- Where ten wires leave a round drive board and enter a turning joint, this part holds them still and guides their liner.
- Datum: the board's outer face. The board is 1.6 mm thick and has an 11 mm central hole. Behind it are two M3 threads, 8 mm deep, opposite each other on a 107 mm circle.
- Components and sockets cover much of the board, and nothing conductive may touch it.
- The liner is 10 mm outside and 9 mm inside. It comes through the central hole and must not slide out.
- The wires' other fixing point lies 162 mm beyond the datum in one joint and 177 mm in the other. It turns ±175°, and the wires may twist by at most 950° per metre.
- The wires are secured by a cable tie, which must not slip off.
- 400 a year, two per arm.

The twist limit sets the height. 175° at 950°/m needs 184 mm between the ties, so this tie must stand more than 22 mm off the board. I put it at 30 mm, which gives 192 mm and 911°/m in the shorter joint.

The shape combines a bridge, a tube and a hooked post. PA12 powder printing makes it in one piece without a mould for 400 a year, and it insulates.

- The bridge is 6 mm wide and 8 mm high, and clears the board by 3 mm. Under each screw head it steps down to a 2 mm foot, so M3 x 10 screws reach 6.4 mm into the threads.
- The guide tube is 12.7 mm outside. Its 10.3 mm bore takes the liner and ends in a 1 mm lip of 9 mm bore, which stops it.
- The tie lies in a 4 mm long neck on the post, below a wider head.

The part in FreeCAD (millimetres):

```python
"""Cable plate 32. Bridges the board: it carries the liner's rear end, and the wires are tied to its post before they enter."""

import FreeCAD as App
import Part
from FreeCAD import Vector

LEAD_IN = 0.5
RUN_GAP = 0.5
TIE_POST, TIE_POST_T, TIE_NECK, TIE_HEAD, TIE_INSET = 4, 2.6, 4, 1.5, 1.2  # a cable tie lies in the neck of its post, under a head that it can't pass
LINER_WALL, LINER_PLAY, GUIDE_WALL, GUIDE_LIP = 0.5, 0.3, 1.2, 1  # the PTFE liner lies between the lips of two guides
BRIDGE_LEG = 3
BRIDGE_WIDTH = 6
BRIDGE_FOOT = 2
BRIDGE_SPOT = 6.2

# J1
rear_pcd = 107
bridge, bridge_screw = 8, (3, 10)
wire_hole, plate_tie = 9, 30
liner = wire_hole + 2 * LINER_WALL
CLEARANCE = {2.5: 2.9, 3: 3.4, 4: 4.5, 5: 5.5, 6: 6.6, 8: 9}


def rod(d, z0, z1, x=0):
    return Part.makeCylinder(d / 2, z1 - z0, Vector(x, 0, z0))


def slot(length, width, z0, z1):
    """A bar with round ends; length is between their centres."""
    x, r = length / 2, width / 2
    outline = Part.Wire([
        Part.LineSegment(Vector(-x, -r, z0), Vector(x, -r, z0)).toShape(),
        Part.Arc(Vector(x, -r, z0), Vector(x + r, 0, z0), Vector(x, r, z0)).toShape(),
        Part.LineSegment(Vector(x, r, z0), Vector(-x, r, z0)).toShape(),
        Part.Arc(Vector(-x, r, z0), Vector(-x - r, 0, z0), Vector(-x, -r, z0)).toShape(),
    ])
    return Part.Face(outline).extrude(Vector(0, 0, z1 - z0))


def cable_guide(foot, tie):
    """A tube from its foot to the tie's level, and on it the post for the tie."""
    top = tie - TIE_NECK / 2
    guide = rod(liner + LINER_PLAY + 2 * GUIDE_WALL, foot, top)
    guide = guide.cut(rod(wire_hole, foot, top))
    guide = guide.cut(Part.makeCone(wire_hole / 2, wire_hole / 2 + LEAD_IN, LEAD_IN, Vector(0, 0, top - LEAD_IN)))
    for z, height, more in ((top - GUIDE_LIP, GUIDE_LIP + TIE_NECK, 0), (top + TIE_NECK, TIE_HEAD, TIE_HEAD)):
        width, thickness = TIE_POST + 2 * more, TIE_POST_T + more
        post = Part.makeBox(width, thickness, height, Vector(-width / 2, TIE_INSET - wire_hole / 2 - thickness, z))
        post = post.makeFillet(LEAD_IN, [e for e in post.Edges if e.BoundBox.ZLength > height / 2])
        guide = guide.fuse(post)
    return guide.removeSplitter()


def liner_seat(tie):
    return rod(liner + LINER_PLAY, 0, tie - TIE_NECK / 2 - GUIDE_LIP)


top = BRIDGE_LEG + bridge
plate = slot(rear_pcd, BRIDGE_WIDTH, BRIDGE_LEG, top)
plate = plate.fuse(rod(wire_hole + 6, BRIDGE_LEG, top))
leg = slot(rear_pcd, BRIDGE_WIDTH, 0, BRIDGE_LEG)
for x in (rear_pcd / 2, -rear_pcd / 2):
    plate = plate.fuse(leg.common(rod(BRIDGE_SPOT + 2 * GUIDE_WALL, 0, BRIDGE_LEG, x)))
plate = plate.removeSplitter()
for x in (rear_pcd / 2, -rear_pcd / 2):
    plate = plate.cut(rod(CLEARANCE[bridge_screw[0]], 0, top, x))
    plate = plate.cut(rod(BRIDGE_SPOT, BRIDGE_FOOT, top, x))
plate = plate.fuse(cable_guide(RUN_GAP, plate_tie))
plate = plate.cut(liner_seat(plate_tie))

result = plate.removeSplitter()
Part.show(result)
```
